Below its widest line the nose of a mower's painted-look shell turns back inward, and this piece forms that lower face, carries the forward camera and must match the shell beside it in sun and rain. With x rearward from the bumper's tip and z from the lawn, it meets the 3 mm shell wall along a line through (45, 0, 184), (98, ±170, 208) and (195, ±238, 254), and stands just above an apron whose top edge runs through (72, 0, 127), (108, ±169, 172) and (195, ±237, 240). The camera looks straight ahead at z 160 through a 17 mm tube with a 21 mm flange, seated at x 51.5, and its circuit box starts at x 65.5; a bumper ahead takes collisions, so only branches and hands load the chin, of which 20,000 are made a year.

The face leans back by 27 mm over its 56 mm of height. In a mould that opens upward it would be trapped, so this piece gets a mould that opens forward, along the camera's axis. ASA keeps its colour outdoors and matches a shell of the same plastic.

The visible wall is 3 mm thick and meets the shell edge to edge with a 0.15 mm seam. Only toward the two rear ends, over the last 50 mm of x, does its lower edge thin, to about 1.3 mm at x 195; the face is just 13 mm high there and keeps its 3 mm at the seam. Behind the shell's wall a lap rises 7 mm, 1.6 mm thick. It lines up the two faces and gives adhesive an area to hold, so no screw shows on the nose.

The sloping face offers the camera no square seat. A round boss, 22 mm across in front, brings a flat face out to x 51.5. It stands about 10 mm proud of the wall at its lower edge and runs into the wall at its upper one, and its bore is about 17 mm for the tube.

The model, in build123d:

```python
"""Chin."""

import math
from build123d import *

WALL = 3
FLANK = [
    ((72, 0, 128), (45, 0, 184), (53, 0, 197), (61, 0, 210), (69, 0, 223)),
    ((72, 55, 128), (45, 55, 184), (53, 55, 197), (61, 55, 210), (69, 55, 223)),
    ((73, 98, 129), (46, 100, 184), (54, 99, 197), (62, 98, 210), (70, 97, 223)),
    ((77, 123, 135), (51, 125, 186), (59, 123, 199), (66, 121, 211), (74, 119, 224)),
    ((87, 142, 148), (66, 143, 192), (72, 140, 205), (78, 138, 217), (85, 136, 229)),
    ((108, 169, 173), (98, 170, 208), (103, 167, 220), (108, 165, 231), (113, 163, 242)),
    ((145, 204, 209), (142, 206, 233), (145, 203, 242), (148, 200, 250), (151, 197, 258)),
    ((195, 237, 241), (195, 238, 254), (197, 234, 261), (198, 229, 267), (200, 225, 274)),
    ((248, 249.6, 250), (248, 250, 262), (249, 245, 268), (250, 239, 274), (251, 233, 280)),
    ((299, 246.6, 236), (299, 247, 250), (299, 240, 259), (299, 233, 268), (299, 226, 277)),
    ((346, 240.5, 200), (346, 241, 218), (346, 230, 233), (346, 220, 251), (345, 212, 271)),
    ((380, 238.4, 154), (380, 239, 176), (382, 225, 201), (382, 213, 232), (380, 204, 264)),
    ((404, 239.5, 118), (404, 240, 137), (410, 228, 170), (412, 214, 213), (410, 201, 258)),
    ((430, 241.1, 105), (430, 241.5, 119), (438, 233, 152), (441, 218, 199), (440, 199, 252)),
    ((472, 242.6, 107), (472, 243, 120), (476, 238, 144), (478, 227, 178), (478, 198, 246)),
    ((530, 243.6, 114), (530, 244, 127), (530, 240, 146), (530, 233, 172), (528, 196, 243)),
    ((595, 241.6, 126), (595, 242, 139), (594, 237, 162), (593, 226, 194), (582, 191, 246)),
    ((654.9, 232.6, 138), (655, 233, 151), (651, 225, 181), (645, 211, 219), (621, 180, 254)),
    ((699.7, 200.7, 153), (700, 201, 166), (692, 193, 197), (683, 179, 234), (646, 155, 261)),
    ((720.6, 144.9, 167), (721, 145, 180), (711, 140, 208), (699, 131, 239), (657, 115, 264)),
    ((725.6, 75, 171), (726, 75, 184), (715, 73, 210), (703, 69, 239), (660, 61, 265)),
    ((726.6, 0, 171), (727, 0, 184), (716, 0, 210), (704, 0, 239), (661, 0, 265)),
]
CHIN_STATIONS, PANEL_STATIONS, CREASE_BLEND = 7, (2, 6, 10, 14, 17, 20), 3
CHIN_END = 195
CHIN_LAP = 7
NOSE_LENS_Z = 160
NOSE_LENS_X = 51.5


def outline(corners, z=0, inset=0):
    """A closed wire at height z through corners (x, y, radius), drawn in by inset: one size, or one for the side after each corner."""
    points = [Vector(c[0], c[1], z) for c in corners]
    insets = inset if isinstance(inset, list) else [inset] * len(points)
    way = math.copysign(1, sum(a.cross(b).Z for a, b in zip(points, points[1:] + points[:1])))
    bends = []
    for k, (p, corner) in enumerate(zip(points, corners)):
        u, v = (p - points[k - 1]).normalized(), (points[(k + 1) % len(points)] - p).normalized()
        p, turn = p + (v * insets[k - 1] - u * insets[k]) * (way / u.cross(v).Z), math.atan2(u.cross(v).Z, u.dot(v))
        r = max(corner[2] - min(insets[k - 1], insets[k]) * math.copysign(1, turn * way), 0.3) if len(corner) > 2 and corner[2] else 0
        leg = r * math.tan(abs(turn) / 2)
        bends.append((p - u * leg, p + (v - u).normalized() * (r / math.cos(turn / 2) - r), p + v * leg) if r else (p,))
    edges = []
    for bend, following in zip(bends, bends[1:] + bends[:1]):
        edges += [Edge.make_three_point_arc(*bend)] if len(bend) > 1 else []
        edges.append(Edge.make_line(bend[-1], following[0]))
    return Wire(edges)


def block(x0, x1, y0, y1, z0, z1):
    return Solid.make_box(abs(x1 - x0), abs(y1 - y0), abs(z1 - z0), Plane(origin=(min(x0, x1), min(y0, y1), min(z0, z1))))


def turned(profile, x=0, y=0):
    """A profile (r, z, radius of the corner) revolved about the upright through x, y."""
    return Solid.revolve(Face(outline(profile)).rotate(Axis.X, 90), 360, Axis.Z).translate((x, y, 0))


def peg(x, y, z0, z1, d0, d1=None):
    """An upright cylinder, or a cone from diameter d0 at z0 to d1 at z1."""
    return turned([(0, z0), (d0 / 2, z0), ((d1 or d0) / 2, z1), (0, z1)], x, y)


def across(profile, y0, y1):
    """A profile (x, z, radius) extruded from y0 to y1."""
    return Solid.extrude(Face(outline(profile)).rotate(Axis.X, 90).translate((0, y0, 0)), (0, y1 - y0, 0))


def facing(origin, way, x_dir=None):
    """The place of something whose own z points that way."""
    return Plane(origin=origin, z_dir=way, x_dir=x_dir or ((0, 1, 0) if abs(way[0]) > 0.9 else (1, 0, 0))).location


def cut(solids):
    """Takes solids out of the piece that is being built."""
    add(solids, mode=Mode.SUBTRACT, clean=False)


def join(solids):
    """Adds solids to the piece that is being built."""
    add(solids, clean=False)


def girdle(half):
    """A smooth closed line round the mower through one point at each station."""
    def closed(points):
        return [*points, *(Vector(p.X, -p.Y, p.Z) for p in points[-2:0:-1])] * 3
    guide, points, run = closed([(Vector(row[1]) + Vector(row[3])) / 2 for row in FLANK]), closed(half), [0]
    for a, b in zip(guide, guide[1:]):
        run.append(run[-1] + math.hypot(b.X - a.X, b.Y - a.Y))
    def way(k):
        g, h = run[k] - run[k - 1], run[k + 1] - run[k]
        return ((points[k] - points[k - 1]) * (h / g) + (points[k + 1] - points[k]) * (g / h)) / (g + h)
    count = len(points) // 3
    knots = [*PANEL_STATIONS, *(count - k for k in reversed(PANEL_STATIONS)), count + PANEL_STATIONS[0]]
    return [Edge.make_spline(points[a:b + 1], [way(a), way(b)], parameters=run[a:b + 1], scale=False) for a, b in zip(knots, knots[1:])]


def band(*lines):
    """The faces between neighbouring lines."""
    edges = [girdle(line) for line in lines]
    return [Face.make_surface_from_curves(a, b) for low, high in zip(edges, edges[1:]) for a, b in zip(low, high)]


def tangent(line, k):
    before = line[k - 1] if k else Vector(line[1].X, -line[1].Y, line[1].Z)
    after = line[k + 1] if k + 1 < len(line) else Vector(line[-2].X, -line[-2].Y, line[-2].Z)
    return ((line[k] - before).normalized() + (after - line[k]).normalized()).normalized()


def moved_in(line, inset=0, rise=0, z=None):
    """The line drawn in by inset in plan, and raised or laid flat at z."""
    flat = [Vector(p.X, p.Y) for p in line]
    return [q + tangent(flat, k).cross(Vector(0, 0, 1)) * inset + Vector(0, 0, p.Z + rise if z is None else z) for k, (p, q) in enumerate(zip(line, flat))]


def under(lines, depth):
    """The lines, listed from the bottom up, at that depth under the surface that they span."""
    out = []
    for i, line in enumerate(lines):
        row = []
        for k, p in enumerate(line):
            normals = [tangent(line, k).cross(lines[j + 1][k] - lines[j][k]).normalized() for j in (max(i - 1, 0), min(i, len(lines) - 2))]
            row.append(p + (normals[0] + normals[1]) * (depth / (1 + normals[0].dot(normals[1]))))
        out.append(row)
    return out


def toward(line, other, far):
    return [p + (q - p).normalized() * far for p, q in zip(line, other)]


def blended(before, line, after, size):
    """Three lines that round the crease between two faces."""
    a, b = toward(line, before, size), toward(line, after, size)
    return [a, [(p + r) / 4 + q / 2 for p, q, r in zip(a, line, b)], b]


def flank_lines(depth=0):
    lines = [[Vector(row[i]) for row in FLANK] for i in range(5)]
    if not depth:
        return lines
    lines = under(lines, depth)
    upright = [Vector(q.X if row[0][0] > 500 else row[0][0], q.Y, row[0][2]) for q, row in zip(moved_in(lines[1], -0.4), FLANK)]  # behind the chin the inside opens downward
    lines[0][CHIN_STATIONS:] = upright[CHIN_STATIONS:]
    return lines


def chin_lines():
    """Round the chin's section: up its face, in along the seam, over the lap behind the shell's wall, and down its back."""
    (edge, widest, hollow, *_), inner, lap, back = (flank_lines(depth) for depth in (0, WALL, WALL + 0.08, WALL + 1.7))
    return [edge, *blended(edge, widest, hollow, CREASE_BLEND)[:2], toward(lap[1], lap[2], 1), toward(lap[1], lap[2], CHIN_LAP), toward(back[1], back[2], CHIN_LAP - 1.2), back[1], toward(inner[1], inner[0], 5), inner[0]]


def hoop(*lines):
    """The ring whose section has a corner on each line."""
    return Solid(Shell(band(*lines, lines[0])))


NOSE_LENS_AT = facing((NOSE_LENS_X, 0, NOSE_LENS_Z), (-1, 0, 0))


def lens_opening():
    return NOSE_LENS_AT * peg(0, 0, -18, 2, 16.9, 17.3)


with BuildPart() as chin:
    join(hoop(*chin_lines()) & block(0, CHIN_END, -300, 300, 0, 300))
    join((NOSE_LENS_AT * peg(0, 0, -14, 0, 23, 22)) & across([(46.6, 184), (73.6, 128), (30, 128), (30, 184)], -20, 20))
    cut(lens_opening())

result = chin.part
```
